A floating electrical socket stands on the sheet-steel cover of a battery module, where hands and tools can knock it before the next module is set on top. It needs a protective ring, made as two pieces. Sizes are from the socket's middle and the cover's top.

1. The socket's outline is 86 long and reaches 13 to the front and 23.5 to the rear. It can shift 1.5 in any direction and must not touch the ring.
2. Its contact towers are 17 and 20 high.
3. The next module's floor passes 21 above the cover.
4. The cover ends 22 in front of the socket's middle. It is flat for at least 65 to either end.
5. The ring stays on the cover for life. Fitters' hands pass over its edges.
6. Eight sockets in a tower, 10,000 towers a year: 160,000 pieces.

I split the ring into two identical angles, each with one long and one short wall. Turned by 180 degrees, the second closes the first, so one die makes the whole ring.

Two loose halves are too weak for knocks. Each long wall is then held only at its bent corner, and its other end just butts against the other half. It is a strip 19 high, 1 thick and 91 long: at a yield of 250 N/mm², about 9 N on the free end bends it for good. So the two halves are brazed together at both butting corners before the ring is riveted on, in a jig that pins them by their rivet holes. Each seam is 16.5 high, from the short wall's relief to the top. Held at both ends, a wall takes at least five times as much, about 45 N.

The ring is 92 × 46 outside in 1 mm sheet, 90 × 44 inside, and its middle sits 3.5 behind the socket's. That leaves the socket 2 at the ends and at the rear, so 0.5 remains for tolerances at full shift. A ring 91 long that sits 3 behind leaves only the 1.5 of the shift, and the socket can touch it. I ask the cover's designer to move the four rivet holes 0.5 to the rear to suit: they then lie 54.5 to either side of the socket's middle, 9 in front of it and 16 behind. At 19 high the ring covers the power towers and stays 2 under the next floor.

In front, the cover leaves only 2.5 mm beyond the ring, so a flange can't go there. Each half has its flange on the short wall, 14 long and 39 wide, with two countersunk holes for 3 mm rivets. A relief at the foot of the short wall frees the flange's bend from the corner.

Galvanised steel needs no paint after stamping, except at the two brazed corners: the heat burns the zinc off there, and zinc paint replaces it. Tumbling takes the burr off the edges that hands meet.

CAD program (OpenSCAD, mm):

```openscad
// Guard half. One long wall, one short wall and its flange; two of them, brazed at both butting corners, ring the socket.
// The origin is the ring's middle on the cover's top, 3.5 behind the socket's middle; the front is toward -y.

$fn = 96;
eps = 0.01;

PAN_T = 1;
SIDES = [-1, 1];
GUARD_L = 92;  // leaves the socket 0.5 at either end at full shift
GUARD_W = 46;
GUARD_H = 19;
GUARD_FLANGE = 14;
RIVET_X = 54.5;
RIVET_Y = 12.5;
RIVET_D = 3;
RIVET_HEAD = 5.2;
RIVET_ANGLE = 120;

x = (GUARD_L - PAN_T) / 2;
flange = GUARD_W / 2 - 3.5;

// Section of a sheet t thick, bent square with the inside radius r.
// The outer corner is at the origin, the legs reach a along x and b along y.
module strip(a, b, t, r) {
    c = r + t;
    step = 360 / $fn;
    polygon(concat(
        [[a, 0], [a, t]],
        [for (w = [270 : -step : 180]) [c + r * cos(w), c + r * sin(w)]],
        [[t, b], [0, b]],
        [for (w = [180 : step : 270]) [c + c * cos(w), c + c * sin(w)]]
    ));
}

// Countersunk hole down through a sheet t thick, its top face at z = 0.
module countersunk_hole(r, head_r, t, angle) {
    slope = tan(angle / 2);
    translate([0, 0, -t - eps])
        cylinder(h = t + 2 * eps, r = r);
    translate([0, 0, -head_r / slope])
        cylinder(h = head_r / slope + eps, r1 = 0, r2 = head_r + eps * slope);
}

module walls() {
    difference() {
        linear_extrude(height = GUARD_H)
            translate([GUARD_L / 2, -GUARD_W / 2])
                mirror([1, 0])
                    strip(GUARD_L - PAN_T, GUARD_W, PAN_T, PAN_T);
        // bend relief
        translate([x - PAN_T, -flange - PAN_T, -eps])
            cube([2 * PAN_T, GUARD_W + flange + PAN_T, 2.5 * PAN_T + eps]);
    }
}

module rivet_flange() {
    translate([GUARD_L / 2 - PAN_T, 0, 0])
        rotate([90, 0, 0])
            linear_extrude(height = 2 * flange, center = true)
                strip(GUARD_FLANGE + PAN_T, 3 * PAN_T, PAN_T, PAN_T);
}

difference() {
    union() {
        walls();
        rivet_flange();
    }
    for (s = SIDES)
        translate([RIVET_X, s * RIVET_Y, PAN_T])
            countersunk_hole(RIVET_D / 2 + 0.05, RIVET_HEAD / 2, PAN_T, RIVET_ANGLE);
}
```
